- Job: closes the motor chamber of a vacuum pump from below. It comes off when the bearings are renewed.
- Datum: the housing's flat underside, on the pump's axis.
- The chamber's bore is 130 mm. Its mouth is widened to 138 mm for a depth of 2.3 mm and takes an O-ring of 130 x 3 mm. The cover must supply the seal's missing inner and lower walls.
- Six M4 threads in the housing, on a radius of 74.5 mm, the first at 30°.
- Room: 170 mm across, 27 mm downward including screw heads, 10 mm up into the chamber.
- Load: full air pressure from outside, about 1,500 N over the seal.
- Washable surfaces inside, up to 80 °C.
- 400 a year.

This is a round lid that has to complete an O-ring seat, so it is turned from 6061-T6 and drilled.

A plug of 129.8 mm stands 4 mm above the rim: 2.3 mm of it lies in the widened mouth, and 1.7 mm enters the 130 mm bore. It centres the cover and forms the inner wall of the seal's seat; a chamfer leads it in. The flat rim round it, 160 mm across and 6 mm thick, closes the seat from below and meets the housing metal to metal. The 2.3 mm depth therefore sets the squeeze, not the screws.

Taken as 6 mm thick throughout and held at the screws, the plate sees 1.24 x 0.101 x (74.5/6)² = 19 MPa, far below the alloy's yield of about 276 MPa. The plug makes the middle 10 mm thick, so the real stress there is lower. Six plain 4.5 mm holes take the M4 screws. The surface is only washed, as a coating would add nothing in vacuum.

CAD program (CadQuery, mm):

```python
"""Bottom cover, drawn in its place in the pump: the housing's underside is at z = 35, and z points up into the chamber."""

import cadquery as cq

CLEAR = {3: 3.4, 4: 4.5, 5: 5.5, 6: 6.6, 8: 9}
BREAK = 0.3
MOTOR_Z = 35
CHAMBER_R = 65
COVER_R = 80
COVER_T = 6

# The profile with its square outside corners broken.
COVER_PROFILE = [
    (0, MOTOR_Z - COVER_T),
    (COVER_R - 0.5, MOTOR_Z - COVER_T),
    (COVER_R, MOTOR_Z - COVER_T + 0.5),
    (COVER_R, MOTOR_Z - BREAK),
    (COVER_R - BREAK, MOTOR_Z),
    (CHAMBER_R - 0.1, MOTOR_Z),
    (CHAMBER_R - 0.1, MOTOR_Z + 3.5),
    (CHAMBER_R - 0.6, MOTOR_Z + 4),
    (0, MOTOR_Z + 4),
]

COVER_HOLES = (
    cq.Workplane("XY", origin=(0, 0, MOTOR_Z - COVER_T))
    .polarArray(74.5, 30, 360, 6)
    .circle(CLEAR[4] / 2)
    .extrude(COVER_T)
)

result = (
    cq.Workplane("XZ")
    .polyline(COVER_PROFILE)
    .close()
    .revolve(360, (0, 0, 0), (0, 1, 0))
    .cut(COVER_HOLES)
)
```
